A hollow boom, 4 m long, has a carriage hanging on one side. The carriage's weight tries to twist the boom and push its box section out of square. Diaphragms inside prevent that.

Requirements for one diaphragm:
- Datum: the middle of the boom's underside.
- The room inside is 560 mm wide and reaches from 10 to 480 mm above the datum. Fillet welds run along all four corners.
- It is welded to the floor and both side plates before the roof goes on.
- Two guide rails run outside one side plate, 85 and 415 mm above the datum. The carriage pulls on the upper one and pushes on the lower one with up to 12 kN.
- Keep the mass low, because the boom is a cantilever.
- 240 a year.

The boom needs a frame that keeps its corners square, not a solid wall. I fill the room with an 8 mm S355 plate, 560 × 470 mm, and cut a 380 × 290 mm window from its middle. That saves 6.7 kg apiece.

The window leaves a rim 90 mm wide all round, and its place matters. It runs from 100 to 390 mm above the datum, so both rails lie level with an unbroken band that crosses the boom. The 12 kN goes straight into that band: 12,000 / (90 × 8) = 17 MPa. The twist also bends the rim at its corners, and that counts for more. The rails are 330 mm apart, so the couple is 12,000 × 330 = 3,960,000 N·mm. Even if one diaphragm takes it all, each corner of the rim carries a quarter, 990,000 N·mm, which makes 990,000 / (8 × 90² / 6) = 92 MPa. Together that is 109 MPa, under a third of the 355 MPa at which S355 yields. The window's corners have a 60 mm radius to avoid a sharp notch where the rim bends.

The outer corners are cut off by 20 mm, so the long corner welds pass without a break. Laser cutting makes the whole outline and window in one go, and nothing needs machining.

CAD program (OpenSCAD, mm):

```openscad
// Boom diaphragm.

$fn = 192;

COLUMN_W = 580;
WALL = 10;
INSIDE = COLUMN_W / 2 - WALL;
BOOM_H = 490;
THICKNESS = 8;
CLIP = 20;
WINDOW_W = 380;
WINDOW_H = 290;
WINDOW_R = 60;

// A rectangle with its corners cut off.
module clipped(u0, u1, v0, v1, c) {
    polygon([
        [u0 + c, v0], [u1 - c, v0], [u1, v0 + c], [u1, v1 - c],
        [u1 - c, v1], [u0 + c, v1], [u0, v1 - c], [u0, v0 + c]
    ]);
}

module window(w, h, r) {
    offset(r = r)
        square([w - 2 * r, h - 2 * r], center = true);
}

translate([0, THICKNESS, 0])
    rotate([90, 0, 0])
        linear_extrude(height = THICKNESS)
            difference() {
                clipped(-INSIDE, INSIDE, WALL, BOOM_H - WALL, CLIP);
                translate([0, BOOM_H / 2])
                    window(WINDOW_W, WINDOW_H, WINDOW_R);
            }
```
